- Holds the fixed stator of a hub motor on its axle, inside a turning wheel hub.
- Datum: wheel axis and the tyre's middle plane; outward is positive, in mm.
- Stator: bore 66, from −10.5 to +7.5. Its end turns begin at 75 diameter on the outer side. Peak torque 15 N m.
- Axle: an 18 mm knurl from +3 to +9.5, after a 23 mm collar that ends at +3.
- The hub's floor turns at +11.
- Encoder head: lies against a face at +3; two M3 threads at ±7 across and 24 from the axis.
- Three 2 mm phase wires come from the outer end turns, opposite the encoder, and must reach a hole in the axle inboard of +3.
- The stator must run true to the axle.
- Sealed space, warm in use. 1,000 a year.

A round part that must centre a stator on an axle belongs on a lathe. Seat and bore are turned at one chucking in 6061, which also leads the stator's heat to the axle.

It is a cup. The rim is 3 mm thick and 65.94 across, leaving 0.03 all round for adhesive over 15.5 mm of length. At 15 N m the bond sees 455 N on 3,200 mm², about 0.14 MPa. A 70 mm flange stops the stator at +7.5 and still fits inside the end turns. The web, 6.5 thick, presses on the knurl.

The outer face ends at +9.5, only 1.5 from the turning hub, so the encoder's screws are countersunk. The wires can't cross that face either. They run through a channel, 8 wide, cut through the flange, then through a 12 mm hole in the web to the axle.

CAD program (build123d, mm):

```python
"""Stator carrier."""

from build123d import *

CLEAR = {2.2: 2.6, 2.9: 3.4, 3: 3.4, 3.5: 3.9, 4: 4.5, 5: 5.5, 6: 6.6, 8: 9}  # clearance holes
STATOR_BORE = 66
STACK = 18
STACK_AT = -10.5
CARRIER_AT, CARRIER_END, CARRIER_RIM, CARRIER_BORE, KNURL_D = 3, 9.5, -8, 60, 18
ENCODER_FIX = (7, 24)
PHASE_HOLE, PHASE_AT, PHASE_CHANNEL = 12, 23.5, 8  # through the carrier's web, and out over the stack to the winding
SIGNS = (1, -1)


def level(z):
    return Plane.XY.offset(z)


def polygon(plane, points):
    with BuildSketch(plane) as sketch:
        with BuildLine():
            Polyline(*points, close=True)
        make_face()
    return sketch.sketch


def discs(plane, points, d):
    with BuildSketch(plane) as sketch:
        with Locations(*points):
            Circle(d / 2)
    return sketch.sketch


def stepped(start, *steps):
    """The half section of a stepped round about Z: from start, each (diameter, end) in turn."""
    points, z = [(0, start)], start
    for d, end in steps:
        points += [(d / 2, z), (d / 2, end)]
        z = end
    return polygon(Plane.XZ, [*points, (0, z)])


def rims(part, *where):
    """The round edges about Z of each (diameter, z)."""
    circles = part.edges().filter_by(GeomType.CIRCLE)
    return [e for e in circles for d, z in where if abs(2 * e.radius - d) < 0.01 and (e.arc_center - Vector(0, 0, z)).length < 0.01]


ENCODER_SCREWS = [(s * ENCODER_FIX[0], ENCODER_FIX[1]) for s in SIGNS]
ENCODER_SINK = 6.8

seat, shoulder = STATOR_BORE - 0.06, STACK_AT + STACK
with BuildPart() as carrier:
    revolve(stepped(CARRIER_RIM, (seat, shoulder), (STATOR_BORE + 4, CARRIER_END)), Axis.Z)
    revolve(stepped(CARRIER_RIM, (CARRIER_BORE, CARRIER_AT), (KNURL_D, CARRIER_END)), Axis.Z, mode=Mode.SUBTRACT)
    chamfer(rims(carrier, (seat, CARRIER_RIM), (KNURL_D, CARRIER_AT)), 0.5)
    with Locations(*[(x, y, CARRIER_END) for x, y in ENCODER_SCREWS]):
        CounterSinkHole(CLEAR[3] / 2, ENCODER_SINK / 2, CARRIER_END - CARRIER_AT, counter_sink_angle=90)
    extrude(discs(level(CARRIER_AT), [(0, -PHASE_AT)], PHASE_HOLE), CARRIER_END, mode=Mode.SUBTRACT)
    with Locations((0, -PHASE_AT, shoulder)):
        Box(PHASE_CHANNEL, STATOR_BORE, CARRIER_END, align=(Align.CENTER, Align.MAX, Align.MIN), mode=Mode.SUBTRACT)

result = carrier.part
```
